After a motor's stator is wound, each slot lies open toward the rotor, and coils of two phases face each other across the needle's lane. One piece must close the slot and part the phases. Radii are measured from the motor's axis, on the slot's centreline.

- Mouth: 2.2 mm wide, up to radius 18.8. Behind it the tooth shoes slope outward at 35 degrees under a 0.25 mm liner.
- Coils: from radius 20.8 outward, 2.2 mm apart.
- Slot floor, with liner: radius 32.15.
- Liner: 64.6 mm long; the core is 60.
- It is pushed in from one end, past soft enamel, and then varnished.
- The rotor turns at radius 17.5. Up to 200 V between phases.
- 240,000 a year.

One moulding does both jobs: a head that shuts the mouth and a blade that stands between the coils. PBT with glass is stiff enough to be pushed in over its whole length, and it insulates.

The head is 4 mm wide, so it can't pass the 2.2 mm mouth. Its underside slopes at 35 degrees to lie on the lined shoes. It reaches from radius 19.1 to 20.7, just short of the coils.

The blade is 2.1 mm thick, 0.05 clear of each coil, and ends at radius 32.1, just short of the liner. Varnish fills what is left.

The piece is as long as the liner, so the phases stay parted past the core's ends. Both ends taper in plan to 1.1 mm, so either may go in first without scraping the enamel. The mould parts in the middle of the blade.

CAD program (CadQuery, mm):

```python
"""Slot wedge. Its head shuts the slot's mouth, and its blade fills the needle's lane between two phases. Its x runs along the slot."""

from math import atan2, cos, degrees, radians, tan
import cadquery as cq

LEAD = 0.5
SLOTS = 12
SHEETS = 120
SHEET_T = 0.5
BOND = 0.05
STACK, SLOT_HALF = SHEETS * SHEET_T, 180 / SLOTS
TOOTH = 5.4
SLOT_MOUTH = 2.2
SHOE_FROM = 18.8
SHOE_TO = 19.8
SLOT_FLOOR = 32.4
LINER_T = 0.25
LINER_PAST = 2.3
COIL_FROM = 20.7
NEEDLE_LANE = SLOT_MOUTH
WEDGE_T, WEDGE_HEAD, WEDGE_FROM = NEEDLE_LANE - 2 * BOND, 4, 19.1


def lean(depth, angle):
    return depth * tan(radians(angle))


def flank(y, inset=0.0):
    """Half the width of a slot that is centred on the y axis."""
    return lean(y, SLOT_HALF) - (TOOTH / 2 + inset) / cos(radians(SLOT_HALF))


SHOE_SLOPE = degrees(atan2(SHOE_TO - SHOE_FROM, flank(SHOE_TO) - SLOT_MOUTH / 2))
LINER_LENGTH = STACK + 2 * LINER_PAST


def mirrored(side):
    return [*side, *[(-x, y) for x, y in side[::-1] if x]]


blade, head, top = WEDGE_T / 2, WEDGE_HEAD / 2, SLOT_FLOOR - LINER_T - BOND
side = [(blade, WEDGE_FROM), (head, WEDGE_FROM + lean(head - blade, SHOE_SLOPE)), (head, COIL_FROM), (blade, COIL_FROM), (blade, top)]
nose = (
    cq.Workplane("XZ")
    .rect(LINER_LENGTH, 2 * WEDGE_HEAD)
    .extrude(-SLOT_FLOOR)
    .edges("|Y")
    .chamfer(WEDGE_HEAD - blade + LEAD)
)
wedge = (
    cq.Workplane("ZY")
    .polyline(mirrored(side))
    .close()
    .extrude(LINER_LENGTH / 2, both=True)
    .intersect(nose)
)

result = wedge
```
